The main current of a sealed power device leaves through this part, from a copper post inside to a flexible rope outside. Heights are from the ceramic's top face.

- Ceramic: 4 mm thick, with a 13.3 mm hole. Nothing may hang below it, because a wire passes there.
- Kovar cup: 13.2 mm bore, rim at height 3; it carries this part during furnace brazing.
- Post: 11 mm across, top at height 14.8.
- Rope: bare copper, 70 mm², 11 mm across, entering from above with one thin control wire.
- Rope and post are joined when a chip limited to 125 °C is already inside.
- The rope's strands must not open a leak into the housing.
- Highest rigid point: 43.
- 393 A rms.
- 20,000 a year.

Both late joints must be cold, so this is a double crimp tube. A 2 mm web between the sockets keeps gas from escaping through the strands.

Oxygen-free copper is formed cold from both ends around the web, and the foot is then turned. The tube is 36 mm long, 15 mm outside and 11.8 mm inside: 67 mm² between the crimps, or 5.9 A/mm². It ends 32 mm above the ceramic.

The foot is 13 mm across and 7 mm long: 4 mm in the ceramic, 3 mm in the cup, with the shoulder on the cup's rim. Its wall is only 0.6 mm, but the post carries the current past it.

A hexagon 12.8 mm across flats and 7 mm long grips the post. Two flats 8.5 mm apart and 10 mm long grip the rope. Each takes about 12% off the metal's section.

The part in CadQuery (millimetres):

```python
"""Cathode tube. Two sockets and a gas-tight web; its shoulder stands on the top cup. A hexagon crimp grips the post, a flat one the rope.

Z = 0 is the foot's end, 4 mm below the ceramic's top face. The crimps' heights, CERAMIC_Z, TOP_Z and TUBE_Z count from the device's seat, 37 mm below that face.
"""

import cadquery as cq

CERAMIC_H = 11.3
CERAMIC_Z = 25.7
CERAMIC_ROOF = 4
CUP_H = 3
TUBE_D, TUBE_L = 15, 36
TUBE_BORE, FOOT_D, POST_SOCKET, WEB = 11.8, 13, 20, 2
POST_CRIMP, ROPE_CRIMP = (43, 50, 6, 12.8, 9.8), (58, 68, 2, 8.5, 5.4)
TOP_Z = CERAMIC_Z + CERAMIC_H
TUBE_Z = TOP_Z - CERAMIC_ROOF
FOOT_L = CERAMIC_ROOF + CUP_H


def crimped_rod(d, length, foot_z, crimps, inside):
    """A rod that stands at foot_z, with the outside or inside flats of the crimps; they run out at 45 degrees."""
    rod = cq.Workplane("XY").circle(d / 2).extrude(length)
    for start, stop, flats, *across in crimps:
        low, high, r = start - foot_z, stop - foot_z, across[inside] / 2
        flat = (
            cq.Workplane("YZ")
            .polyline([(r, low), (r + d, low - d), (r + d, high + d), (r, high)])
            .close()
            .extrude(d, both=True)
        )
        for k in range(flats):
            rod = rod.cut(flat.rotate((0, 0, 0), (0, 0, 1), 360 * k / flats))
    return rod


crimps = (POST_CRIMP, ROPE_CRIMP)

foot = cq.Workplane("XY").circle(TUBE_D / 2).circle(FOOT_D / 2).extrude(FOOT_L)
web = cq.Workplane("XY").workplane(offset=POST_SOCKET).circle(TUBE_BORE / 2).extrude(WEB)

result = (
    crimped_rod(TUBE_D, TUBE_L, TUBE_Z, crimps, inside=False)
    .cut(crimped_rod(TUBE_BORE, TUBE_L, TUBE_Z, crimps, inside=True))
    .cut(foot)
    .union(web)
)
```
